First reduction wheel of a steering servo. It is fixed to a small pinion, and the pair turns on a pin. Heights are from the bush on which the pair rests.

- Driven by a 13-tooth pinion, module 0.3, 20°, shift +0.35, 8.85 mm away, toothed from −0.35 to about 1.05.
- Its own pinion: 14 teeth, module 0.3, shift +0.5. From 0.05 to 1.05 those teeth are turned down to Ø4.6, and there the wheel must hold without slip.
- A fixed floor lies at −0.35, another gear passes at 1.45, and fixed walls limit the radius to 7.34. The pair floats by 0.15.
- 72 mN·m at stall, 5,650 rpm, grease.
- Yearly need: 5,000.

Module and centre distance settle the teeth: 2 × 8.85 / 0.3 − 13 = 46, with a shift of −0.35 to answer the pinion's. The tips measure 14.19 mm, which leaves about 0.25 to the walls.

The load is small. 72 mN·m at a pitch radius of 6.9 mm is about 10 N at the teeth, so a flat disc 1.0 mm thick is enough and keeps 0.4 from the gear above. Case-hardened 16MnCr5 is there for wear at 5,650 rpm.

A plain round press fit only 1 mm long would rely on friction. The hole is broached with 14 gaps that fit the pinion's shortened teeth, 0.03 mm tight over their tips, so the torque passes through tooth flanks. The disc is turned, broached, hobbed and then carburised.

CAD program (build123d, mm):

```python
"""Wheel A. Its underside is z = 0, which lies 0.05 above the bush."""

from collections import namedtuple
from math import acos, cos, pi, radians, sin, tan
from build123d import *

Gear = namedtuple("Gear", "module teeth shift backlash")
WHEEL_A = Gear(0.3, 46, -0.35, 0.025)
PINION_A = Gear(0.3, 14, 0.5, 0.02)
PRESSURE_ANGLE = 20


def tip_d(gear):
    return gear.module * (gear.teeth + 2 + 2 * gear.shift)


def root_d(gear):
    return tip_d(gear) - 4.5 * gear.module


def half_pitch(pinion):
    """The turn that puts a gap toward the wheel which the pinion drives."""
    return 180 / pinion.teeth


STUB_PRESS = 0.03
STUB_A_D = 4.6
SOCKET_A_D = 4
A_FACE = 1


def polar(r, angle):
    return r * cos(angle), r * sin(angle)


def teeth(gear, thinner=0):
    """Involute teeth as a hob leaves them, with one tooth on +X."""
    alpha, pitch = radians(PRESSURE_ANGLE), 2 * pi / gear.teeth
    base, tip, root = gear.module * gear.teeth / 2 * cos(alpha), tip_d(gear) / 2, root_d(gear) / 2
    foot = root + gear.module / 4

    def half(r):
        roll = acos(min(base / r, 1))
        return (pi / 2 + 2 * gear.shift * tan(alpha) - (gear.backlash + thinner) / gear.module) / gear.teeth + tan(alpha) - alpha - tan(roll) + roll

    with BuildSketch(mode=Mode.PRIVATE) as outline:
        with BuildLine():
            for k in range(gear.teeth):
                at = k * pitch
                for side in (-1, 1):
                    ThreePointArc(*[polar(r, at + side * half(r)) for r in (foot, (max(foot, base) + tip) / 2, tip)])
                ThreePointArc(*[polar(tip, at + side * half(tip)) for side in (-1, 0, 1)])
                ThreePointArc(polar(foot, at + half(foot)), polar(root, at + pitch / 2), polar(foot, at + pitch - half(foot)))
        make_face()
    return outline.sketch


def socket(pinion, stub_d, bore):
    """The toothed hole in a wheel that the pinion's turned-down teeth are pressed into."""
    with BuildSketch(mode=Mode.PRIVATE) as hole:
        add(teeth(pinion, STUB_PRESS / 2), rotation=half_pitch(pinion))
        Circle(bore / 2)
        Circle((stub_d - STUB_PRESS) / 2, mode=Mode.INTERSECT)
    return hole.sketch


with BuildPart() as wheel:
    extrude(teeth(WHEEL_A), amount=A_FACE)
    extrude(socket(PINION_A, STUB_A_D, SOCKET_A_D), amount=A_FACE, mode=Mode.SUBTRACT)

result = wheel.part
```
